A robot's head turns about a fixed hollow spindle on its neck. This part turns with the head and carries it on the spindle. Datum: the spindle's axis, z = 0 at the face of the servo frame above, z down toward the neck; mm.

- Servo frame: bolted on at z = 0, with two hollow dowels, 5.6 across and 1.5 high, at (−21, 14) and (16, −19). Tapping screws of 2.9 mm there and at (−14, −21) and (−11, 24).
- Bearings: two 17 × 26 × 5, at z 9.5 to 14.5 and 32.5 to 37.5.
- Spindle gear: 37.6 across, z 2.5 to 8.5.
- Servo pinion: 13.6 across at (16, 18), up to z = 9.2 with its screw.
- Head bowl: a 32.2 hole fits round the part near the neck end.
- Neck: face at z = 39, with two curved tracks, 21.5 to 33.2 across and 4 deep, each 154° long, with their middles on ±x when the head looks straight ahead. The head must stop at ±65°.
- Head 1 kg; servo 3.9 N m.
- 100 a year.

Gear room, bearing tube and stops merge into one shape, which PA12 powder printing makes without a tool.

A 32 mm tube holds both bearings with their middles 23 mm apart, so a nodding head loads them little. The seats are 26.1 mm wide for a bonded fit, with a shoulder between them. The head bowl slips over the same tube.

At its upper end a flange, 13 mm thick, covers the gears: a 40 mm room for the large gear and a 16 mm one for the pinion. One dowel socket is lengthened by 0.8 mm toward the other, so printing scatter does not jam them.

Two pegs, each 24° wide, stand on the tube's end and run in the neck's tracks. (154 − 24) / 2 gives the ±65°. If the servo drives into the stop, 3.9 N m at 14.8 mm radius puts 132 N on each peg, about 28 MPa at its root. PA12 bears about 45, so a hard wrench by hand could still break one.

The part in OpenSCAD (millimetres):

```openscad
// Yaw housing. The servo frame's face lies at z = -38.5 here: add 38.5 to get the brief's z.

$fn = 96;
eps = 0.01;

CLEAR_2_9 = 3.3;  // clearance holes of the 2.9 screws
WIDE_CLEAR = 3.5;  // clearance holes of the 2.9 screws that lie away from a housing's dowels
PLAY = 0.2;  // dowel sockets are this much wider than their dowels
SEAT_GAP = 0.1;  // printed bearing seats are this much wider, and bonded with a removable retaining compound
BEARING_6803 = [17, 26, 5];
// hollow dowels round two screws of a split housing; the second one's socket is a slot, this much longer than wide
SPIGOT_D = 5.6;
SPIGOT_H = 1.5;
SPIGOT_SLOT = 0.8;
SPINDLE = [18, 29, 6];
TURN_SERVO_AT = [16, 18];
TURN_FLOOR = -38.5;
TURN_ROOF = -25.5;
TURN_TUBE = 32;
TURN_SCREWS = [[-21, 14], [-14, -21], [16, -19], [-11, 24]];
STOP_PEG = [27.2, 24, 4];  // inside diameter, angle, top


// A rectangle between the given limits, its corners rounded by r.
module block(x, y, r) {
    translate([x[0] + r, y[0] + r])
        offset(r = r)
            square([x[1] - x[0] - 2 * r, y[1] - y[0] - 2 * r]);
}

// Upright holes at [x, y] between two heights.
module holes(d, spots, z) {
    for (p = spots)
        translate([p[0], p[1], z[0]])
            cylinder(d = d, h = z[1] - z[0]);
}

// Pieces of a ring, about the given turns from +x.
module sectors(inside, outside, z, angle, turns = [0, 180]) {
    translate([0, 0, z[0]])
        linear_extrude(z[1] - z[0])
            intersection() {
                difference() {
                    circle(d = outside);
                    circle(d = inside);
                }
                for (turn = turns)
                    rotate(turn)
                        polygon([
                            [0, 0],
                            outside * [cos(angle / 2), -sin(angle / 2)],
                            outside * [cos(angle / 2), sin(angle / 2)]
                        ]);
            }
}

// The first dowel locates and the second only clocks, so its socket and screw hole are slots that point at the first.
module spigot_sockets(first, second, floor_z, screw_depth) {
    toward = atan2(first[1] - second[1], first[0] - second[0]);
    for (size = [[SPIGOT_D + PLAY, SPIGOT_H + 0.3], [CLEAR_2_9, screw_depth + eps]])
        translate([0, 0, floor_z - eps])
            linear_extrude(size[1] + eps) {
                translate(first)
                    circle(d = size[0]);
                translate(second)
                    rotate(toward)
                        hull()
                            for (side = [-1, 1])
                                translate([side * SPIGOT_SLOT / 2, 0])
                                    circle(d = size[0]);
            }
}

// Two 6803 seats with a shoulder between them, from z = -1 to -journal.
module bearing_seats(journal) {
    seat = BEARING_6803[1] + SEAT_GAP;
    width = BEARING_6803[2];
    profile = [
        [0, -1 + eps], [seat + 1, -1 + eps], [seat + 1, -1], [seat, -1.5],
        [seat, -1 - width], [seat - 2.4, -1 - width],
        [seat - 2.4, width - journal], [seat, width - journal],
        [seat, 0.5 - journal], [seat + 1, -journal],
        [seat + 1, -journal - eps], [0, -journal - eps]
    ];
    rotate_extrude()
        polygon([for (p = profile) [p[0] / 2, p[1]]]);
}

module turn_outline() {
    circle(d = 52);
    block([3, 29], [-15, 31], r = 7);
    for (p = TURN_SCREWS)
        translate(p)
            circle(d = 9);
}

module turn_housing() {
    roof = -SPINDLE[1];
    difference() {
        union() {
            translate([0, 0, TURN_FLOOR])
                linear_extrude(TURN_ROOF - TURN_FLOOR)
                    turn_outline();
            translate([0, 0, roof])
                cylinder(d = TURN_TUBE, h = -1 - roof);
        }
        bearing_seats(SPINDLE[1]);
        holes(40, [[0, 0]], [TURN_FLOOR - eps, roof]);
        holes(16, [TURN_SERVO_AT], [TURN_FLOOR - eps, roof + 1]);
        holes(WIDE_CLEAR, [TURN_SCREWS[1], TURN_SCREWS[3]], [TURN_FLOOR - eps, 0]);
        spigot_sockets(TURN_SCREWS[0], TURN_SCREWS[2], TURN_FLOOR, TURN_ROOF - TURN_FLOOR);
    }
}


union() {
    turn_housing();
    sectors(STOP_PEG[0], TURN_TUBE, [-1 - eps, STOP_PEG[2]], STOP_PEG[1]);
}
```
